- Job: carries the load of a covered screw module; 600 a year, indoors.
- Datum: x along travel from the middle, y from the centre line, z from the module's base.
- Four guide blocks: tops at z 45, centres x ±31, y ±38, 34 mm wide, M4 threads 26 x 26 mm, 5 mm deep.
- Nut bracket: 36 mm wide, top z 54, M4 threads at x -4 and 12, y ±14.
- Nut flange: x 36 to 46, 48 mm across, 40 mm over its side flats, axis z 35.
- Side walls: y 56 to 60, up to z 53.5.
- Fixed cover: edges y ±49.5, underside z 61.5, crown z 68.5.
- Load above: face at z 71, M6 at 62 x 114 mm, two 5 mm dowels at x 0, y ±57.
- End stops: 7 mm pins at y ±27, z 53; 3.5 kN in a crash.
- Up to 2.1 kN thrust and 56 N·m roll. The bumpers meet the carriage at x ±50.

The cover stays still, so the carriage has to reach round it. A web runs underneath, up to z 59.5, and two ears rise outside the cover's edges to z 71, 2.5 mm above the crown. The ears pass 1 mm over the side walls and 1.5 mm beside the cover.

I mill it in one piece from a 6061-T6 block, ears first, then the block seats parallel to them, so the load face follows the rails. A 3 mm shoulder below the web is pushed against the two blocks of one rail and squares the carriage.

The nut's flange would hit the web, so a notch 38 mm wide opens it at one end, with a wider relief of 43 mm below. Solid web starts at y 21.5, ahead of the stop pins, which begin at y 23.5. Block screws sink 3 mm into the web, so their heads stay clear of the cover.

The part in FreeCAD (millimetres):

```python
"""Carriage."""

import FreeCAD as App
import Part
from FreeCAD import Vector

FIT_PLAY = 0.1  # across a piece that sits between two shoulders
INNER_R = 4.5  # inside corners of milled outlines
PITCH = {3: 0.5, 4: 0.7, 5: 0.8, 6: 1, 8: 1, 12: 1}  # M8 and M12 are fine threads here
CLEARANCE = {3: 3.4, 4: 4.5, 5: 5.5, 6: 6.6}
COUNTERBORE = {3: 6.5, 4: 8, 5: 9.5, 6: 11}
DOWEL_LENGTH = 12


class RAIL_15:
    top = 28
    block_width = 34
    holes = (26, 26)


class WIDE:  # X and Y
    ear_in, ear_out, ear_low = 51, 63, 54.5
    ear_top, carriage, ear_pitch = 71, 100, 62
    rail, rail_z, rail_y = RAIL_15, 17, (-38, 38)
    block_x, web_half, web_top = 31, 55, 59.5
    nut_x = 36
    bracket = (46, 36, 14, 54)
    bracket_holes = (4, 16, 28)
    block_top = rail_z + rail.top
    ear_y = (ear_in + ear_out) / 2


class DATUM:  # shoulder under a carriage, against which its master blocks are pushed
    height = 3


FLANGE_NOTCH_HALF, FLANGE_RELIEF_HALF = 19, 21.5  # for the ball nut, through the carriage's web and under it
DOWN = Vector(0, 0, -1)


def holes(points, d, depth, wide=0, sink=0):
    """A pattern of holes that open upward: d across to depth, and wide across to sink."""
    cutters = []
    for p in points:
        cutters.append(Part.makeCylinder(d / 2, depth, Vector(*p), DOWN))
        if sink:
            cutters.append(Part.makeCylinder(wide / 2, sink, Vector(*p), DOWN))
    return cutters


def clear(size, points, depth, sink=0):
    return holes(points, CLEARANCE[size], depth, COUNTERBORE[size], sink)


def tapped(size, points, depth):
    return holes(points, size - PITCH[size], depth + 2 * PITCH[size], size, depth)


def reamed(size, points, depth=DOWEL_LENGTH / 2 + 1, runout=1):
    return holes(points, size - 0.2, depth + runout, size, depth)


def both_sides(half):
    """A symmetric outline from its right half, which runs from the bottom to the top."""
    return half + [(-y, z) for y, z in reversed(half)]


def pair(pitch, middle=0):
    return middle - pitch / 2, middle + pitch / 2


def grid(xs, ys, zs):
    return [(x, y, z) for y in ys for x in xs for z in zs]


def block(x0, x1, y0, y1, z0, z1):
    return Part.makeBox(x1 - x0, y1 - y0, z1 - z0, Vector(x0, y0, z0))


def block_points(m, z):
    return [p for y in m.rail_y for x in pair(2 * m.block_x) for p in grid(pair(m.rail.holes[0], x), pair(m.rail.holes[1], y), [z])]


def bracket_points(m, z):
    middle, along, across = m.bracket_holes
    return grid(pair(along, middle), pair(across), [z])


def flange_room(half, x, top):
    """A notch from the carriage's end to x."""
    room = block(x, WIDE.carriage / 2 + 8, -half, half, 0, top)
    corners = [e for e in room.Edges
               if abs(e.CenterOfMass.x - x) < 1e-3 and abs(abs(e.CenterOfMass.y) - half) < 1e-3]
    return room.makeFillet(INNER_R, corners)


BRACKET_SLOT_HALF = (WIDE.bracket[1] + FIT_PLAY) / 2
CARRIAGE_SECTION = both_sides([
    (BRACKET_SLOT_HALF, WIDE.bracket[3]), (BRACKET_SLOT_HALF, WIDE.block_top), (WIDE.web_half, WIDE.block_top), (WIDE.web_half, WIDE.ear_low),
    (WIDE.ear_out, WIDE.ear_low), (WIDE.ear_out, WIDE.ear_top), (WIDE.ear_in, WIDE.ear_top), (WIDE.ear_in, WIDE.web_top)])
CARRIAGE_DATUM = WIDE.rail_y[1] - WIDE.rail.block_width / 2
FLANGE_NOTCH = flange_room(FLANGE_NOTCH_HALF, WIDE.nut_x - 0.5, WIDE.ear_top)
FLANGE_RELIEF = flange_room(FLANGE_RELIEF_HALF, WIDE.nut_x - 2, WIDE.bracket[3])
CARRIAGE_HOLES = (
    clear(4, block_points(WIDE, WIDE.ear_top), WIDE.ear_top - WIDE.block_top, sink=14.5)
    + clear(4, bracket_points(WIDE, WIDE.web_top), WIDE.web_top - WIDE.bracket[3])
    + tapped(6, grid(pair(WIDE.ear_pitch), pair(2 * WIDE.ear_y), [WIDE.ear_top]), 12)
    + reamed(5, grid([0], pair(2 * WIDE.ear_y), [WIDE.ear_top]), DOWEL_LENGTH / 2))

section = [Vector(-WIDE.carriage / 2, y, z) for y, z in CARRIAGE_SECTION]
carriage = Part.Face(Part.makePolygon(section + section[:1])).extrude(Vector(WIDE.carriage, 0, 0))
carriage = carriage.fuse(block(*pair(WIDE.carriage), BRACKET_SLOT_HALF, CARRIAGE_DATUM, WIDE.block_top - DATUM.height, WIDE.block_top))
carriage = carriage.removeSplitter()
carriage = carriage.cut(FLANGE_RELIEF)
carriage = carriage.cut(FLANGE_NOTCH)
carriage = carriage.cut(CARRIAGE_HOLES)

result = carriage.removeSplitter()
Part.show(result)
```
